Each side gate of a milking stall carries a loop of 40 mm round tube that steers cows in and out. The loop's two long runs lie level, one above the other, with their axes 270 mm apart. This part joins them, upright, 710 mm out from the gate, so that a cow leaning on one run bends both. Take 750 N sideways as its share of the push. Both ends are welded to the runs. Cows rub along it, so nothing may stick out or catch skin, and it is splashed with dung and hosed down. We build 600 a year.

A round tube of the same 40 mm outside diameter as the runs leaves no edge for a cow to rub on. It is 304, 2 mm thick, sawn and then notched in a jig.

Between the runs' faces 230 mm is clear. If the strut passes 750 N from one run to the other, each end sees 750 x 115 mm = 86 N m. The tube's section modulus is 2,160 mm³, so that is 40 MPa.

Each end is a saddle cut at 40 mm diameter, so it sits on the run and can be welded all round. A full saddle would taper to thin points at the sides. The tube is therefore cut off 9 mm short of each run's axis, which makes it 252 mm long, and the weld fills the groove left at each side, 0.3 mm wide at the bore and 9 mm at the outside, flush with the tubes.

The model, in build123d:

```python
"""Loop strut, drawn lying down: it runs along x from one run's axis at x = 0 to the other's, and the runs lie along z."""

from functools import cache
from build123d import *

UP = (0, 0, 1)
GATE_D = 40
GATE_WALL = 2
GATE_EAR = 9
LEVELS = [180 + 270 * k for k in range(7)]  # gate rails
LOOP_H = LEVELS[4] - LEVELS[3]


def facing(point, z=UP, x=None):
    return Location(Plane(origin=point, x_dir=x, z_dir=z))


def cope(point, way, d):
    """The saddle in a tube's end that fits it to a tube of diameter d through point."""
    with Locations(facing(point, way)):
        Cylinder(d / 2, 3 * d, mode=Mode.SUBTRACT)


def annulus(d, wall):
    return Face(Wire.make_circle(d / 2), [Wire.make_circle(d / 2 - wall)])


@cache
def coped_rail(span, first=UP, second=UP):
    with BuildPart() as part:
        extrude(Plane.YZ.offset(GATE_EAR) * annulus(GATE_D, GATE_WALL), amount=span - 2 * GATE_EAR)
        cope((0, 0, 0), first, GATE_D)
        cope((span, 0, 0), second, GATE_D)
    return part.part


result = coped_rail(LOOP_H)
```
